Operating panel of a 300 V bench supply, 400 a year. Origin mid-panel, seen from outside, mm.

- Stands on the floor and carries the roof, 114 apart, between walls 294 apart, inner corners radius 3.
- A 0.725 foil laminate covers the outer face; nothing may stand proud under it.
- Eight sockets, neck 12 with a flat 5.3 from centre towards +x, must not turn: x -114.5, -95.5; y -31, -9.8, 11.4, 32.6. Each takes 30 N.
- Displays 50.3 × 19 at (-35.3, 29), (40, 29). Lamp legends 6 × 2.8: x 0.2, y 21.65, 36.35; x 75.5, y 21.65 to 36.35, step 4.9.
- Snap-in switch, body 21.7 × 28.4, at (114, -30); grips 3 at most, foil included.
- M3 fixings: display board (-66 and 84, -7 and 45); corner angles (±135, ±24).
- M4 earth points: (108, 25), (-77, -22).
- Foil connector, 17 × 15, at (66, -21).
- Foil air holes, 1 wide: y -37, x -62.5 to 57.5, step 30.

The switch sets the thickness: 3 mm less 0.725 mm of foil leaves 2.275 mm, so the sheet is 2 mm. Aluminium 5052-H32 conducts for the earth points and is ductile enough for pressed-in studs and standoffs, whose flush heads leave the face flat for the foil. Their holes are drilled, 3, 4 and 4.2 mm.

Laser cutting makes every other opening without a tool. The outline is 293 × 114 mm: full height, 0.5 mm free at each side.

Socket holes are 12.1 mm with a flat 5.4 mm from the centre, so each socket is keyed. Display openings leave 0.5 mm all round. The bars between lamp windows are 2.1 mm, about the sheet's thickness. Air holes are 2 mm, twice those in the foil, so a small shift does not close them.

The slot for the foil connector is 18 × 16 mm, 0.5 mm clear at each side. Its corners, radius 1 mm, clear the connector's square ones by 0.29 mm; at radius 2 mm they would foul them by 0.12 mm.

With 30 N on a socket, between angles 270 mm apart, the section across four holes sees 1,012 / 43.7 = 23 MPa.

CAD program (FreeCAD, mm):

```python
"""Front plate."""

import FreeCAD as App
import Part
from FreeCAD import Vector

WIDTH = 300
HEIGHT = 120
WALL = 3
BEND_R = 3
PLATE_T, PLATE_PLAY = 2, 0.5
PLATE_W, PLATE_H, PLATE_R = WIDTH - 2 * (WALL + PLATE_PLAY), HEIGHT - 2 * WALL, BEND_R
BRACKET_HOLE_AT = 12
BRACKET_STUD_Y = (-24, 24)
STANDOFF_HOLE = 4.2
BRACKET_STUDS = [(side * (WIDTH / 2 - WALL - BRACKET_HOLE_AT), y) for side in (-1, 1) for y in BRACKET_STUD_Y]
FRONT_EARTHS = [(108, 25), (-77, -22)]
SOCKET_X, SOCKET_Y, SOCKET_PAIR, SOCKET_PITCH = -105, -31, 19.05, 21.2
SOCKET_HOLE = 12.1
SOCKET_HOLE_FLAT = 5.4
RED_SOCKETS, BLACK_SOCKETS = [[(SOCKET_X + side * SOCKET_PAIR / 2, SOCKET_Y + row * SOCKET_PITCH) for row in range(4)] for side in (-1, 1)]
WINDOWS = [(-35.3, 29), (40, 29)]
LAMP_WINDOW, LAMP_OFFSET, LAMP_PITCH = (6, 2.8), 35.5, 4.9  # plain windows for the lit legends
LAMPS = [(x + LAMP_OFFSET, y + row * LAMP_PITCH) for (x, y), rows in zip(WINDOWS, [(1.5, -1.5), (1.5, 0.5, -0.5, -1.5)]) for row in rows]
KEY_X = 9.5
KEY_Y = -37
KEY_PITCH = 30
KEYS = [(KEY_X + n * KEY_PITCH, KEY_Y) for n in range(-2, 3)]
KEY_VENTS = [(x - 12, y) for x, y in KEYS]
PLATE_VENT_D = 2
TAIL_SLOT, TAIL_AT = (18, 16, 1), (66, -21)  # the corner radius clears the connector's square corners
ROCKER_AT = (114, -30)
ROCKER_CUT = (22, 28.7)
DISPLAY_BOARD_AT = (9, 19)
DISPLAY_POSTS = [(DISPLAY_BOARD_AT[0] + x, DISPLAY_BOARD_AT[1] + y) for x in (-75, 75) for y in (-26, 26)]
DISPLAY_CUT = (51.3, 20)


def block(at, width, height):
    return Part.makeBox(width, height, PLATE_T, Vector(at[0] - width / 2, at[1] - height / 2, 0))


def rounded_block(at, width, height, radius):
    box = block(at, width, height)
    return box.makeFillet(radius, [e for e in box.Edges if e.BoundBox.ZLength > PLATE_T / 2])


def round_holes(places, diameter):
    return [Part.makeCylinder(diameter / 2, PLATE_T, Vector(x, y, 0)) for x, y in places]


def windows(size):
    return [block(at, *size) for at in WINDOWS] + [block(at, *LAMP_WINDOW) for at in LAMPS]


def flatted(diameter, flat):
    section = Part.makeCylinder(diameter / 2, PLATE_T)
    return section.cut(Part.makeBox(diameter, diameter, PLATE_T + 2, Vector(flat, -diameter / 2, -1)))


def stud_holes(earths):
    return round_holes(BRACKET_STUDS, 3) + round_holes(earths, 4)


socket_hole = flatted(SOCKET_HOLE, SOCKET_HOLE_FLAT)
openings = windows(DISPLAY_CUT)
openings += stud_holes(FRONT_EARTHS)
openings += [socket_hole.translated(Vector(x, y, 0)) for x, y in RED_SOCKETS + BLACK_SOCKETS]
openings.append(block(ROCKER_AT, *ROCKER_CUT))
openings += round_holes(DISPLAY_POSTS, STANDOFF_HOLE)
openings += round_holes(KEY_VENTS, PLATE_VENT_D)
openings.append(rounded_block(TAIL_AT, *TAIL_SLOT))

plate = rounded_block((0, 0), PLATE_W, PLATE_H, PLATE_R).cut(openings)

result = plate
Part.show(result)
```
